A full wire spool, 16 kg with its hub, turns with the robot's column and needs a stand. 300 a year.

Coordinates: x rearward from the column's axis, y sideways, z up from the floor. The column has a flat pad at z = 296, ending at y = 109, with M8 threads at (96, 58), (126, 58) and (111, 90). The spool's spindle lies along y at x = 228, z = 424. It seats on a face at y = 212 with a pilot of 18, and is screwed from behind. The spool's middle is at y = 284. On the same face, M8 screws hold a cover at x = 258, z = 391 and a wire guide at x = 468, z = 468.

A motor on the arm sweeps past behind the wire guide, reaching y = 188. Two 4 mm gussets by a colleague will go inside the corner, at x = 86 and 134. Double the weight for fast swings.

The spindle wants an upright face and the pad a level one, so one plate with one bend makes both. The upright lies between y = 204 and 212, which leaves 16 to the passing motor, or 8 at the wire guide's screw head.

The foot is 60 wide and runs inward to y = 44, over all three threads. At the pad's edge, 320 N acts 175 mm out: 56 N m on 60 × 8²/6 = 640 mm³, or 87 MPa. The spool also hangs 116 mm to the rear of the foot's middle, and twists it with 37 N m. That adds 31 MPa of shear, which makes √(87² + 3 × 31²), or about 103 MPa, in all. S355 at 8 mm holds that even before the gussets are welded in. They will mainly stop the spool from nodding.

From the foot the plate rises and sweeps rearward past the spindle to the wire guide, narrowing as the load falls away. Long curves replace corners where the stem turns. The spindle's hole is 18.3, close round its pilot; the two M8 holes are 9.

An inside bend radius of 12, one and a half times the thickness, suits plate this heavy. It is laser-cut, bent once, and powder-coated after the gussets are on.

The model, in FreeCAD:

```python
"""Spool stand. The origin is the middle of the spindle's seat, at (228, 212, 424) in the brief's coordinates.
Here x runs rearward, y down and z sideways, away from the column; the foot is bent toward the column."""

import math
import FreeCAD as App
import Part
from FreeCAD import Vector

FAR = Vector(0, 1, 0)
UP = Vector(0, 0, 1)
REAR = Vector(1, 0, 0)
CLEAR = {3: 3.4, 4: 4.5, 5: 5.5, 6: 6.6, 8: 9, 10: 11, 12: 13, 14: 15.5}


def figure(points, z):
    """A level face through corners (u, v) or (u, v, radius)."""
    tips, edges, turns = [Vector(p[0], p[1], z) for p in points], [], []
    for k, (p, tip) in enumerate(zip(points, tips)):
        if len(p) < 3:
            turns.append((tip, None, tip))
            continue
        r = p[2]
        a, b = (tips[k - 1] - tip).normalize(), (tips[(k + 1) % len(tips)] - tip).normalize()
        half = a.getAngle(b) / 2
        leg, crown = r / math.tan(half), (a + b).normalize() * (r / math.sin(half) - r)
        turns.append((tip + a * leg, tip + crown, tip + b * leg))
    for (start, middle, end), after in zip(turns, turns[1:] + turns[:1]):
        if middle is not None:
            edges.append(Part.Arc(start, middle, end).toShape())
        edges.append(Part.LineSegment(end, after[0]).toShape())
    return Part.Face(Part.Wire(edges))


def flange(x, y, width, height, t, radius):
    """A sheet-metal wall bent down square from the plate, at the given inside radius. x, y: the near end of its
    outside corner; height: outside."""
    r = radius + t
    outer, inner = r * math.sqrt(0.5), radius * math.sqrt(0.5)
    a, b, c = Vector(x, y - r, 0), Vector(x, y, -r), Vector(x, y, -height)
    d, e, f = Vector(x, y - t, -height), Vector(x, y - t, -r), Vector(x, y - r, -t)
    profile = Part.Wire([
        Part.Arc(a, Vector(x, y - r + outer, -r + outer), b).toShape(),
        Part.LineSegment(b, c).toShape(),
        Part.LineSegment(c, d).toShape(),
        Part.LineSegment(d, e).toShape(),
        Part.Arc(e, Vector(x, y - r + inner, -r + inner), f).toShape(),
        Part.LineSegment(f, a).toShape(),
    ])
    return Part.Face(profile).extrude(REAR * width)


STAND_Z = 296
STAND_SCREWS = [(96, 58), (126, 58), (111, 90)]
SPOOL = Vector(228, 212, 424)  # the stand and its screws' heads lie outboard of the path of the arm's motor
STAND_T = 8
SPINDLE_PILOT = 18
STAND = [(-146, 108), (-146, 26, 40), (-50, -42, 40), (127, -51, 200), (252, -68, 22), (262, -28, 16), (55, 30, 100), (28, 54, 20),
         (-86, 82, 30), (-86, 108)]
STAND_TOE = 44
SPOOL_SCREW, GUIDE_POST = (30, 33), (240, -44)

t, (u0, _), (u1, v) = STAND_T, STAND[0], STAND[-1]
plate = figure(STAND, -t).extrude(UP * t)
foot = flange(u0, v + 2.5 * t, u1 - u0, SPOOL.y - STAND_TOE, t, radius=1.5 * t)

holes = [Part.makeCylinder(CLEAR[8] / 2, t, Vector(x, y, -t)) for x, y in (SPOOL_SCREW, GUIDE_POST)]
holes.append(Part.makeCylinder(SPINDLE_PILOT / 2 + 0.15, t, Vector(0, 0, -t)))
for x, y in STAND_SCREWS:
    seat = Vector(x - SPOOL.x, SPOOL.z - STAND_Z, y - SPOOL.y)
    holes.append(Part.makeCylinder(CLEAR[8] / 2, t, seat, FAR * -1))

result = plate.fuse(foot).removeSplitter().cut(holes)
Part.show(result)
```
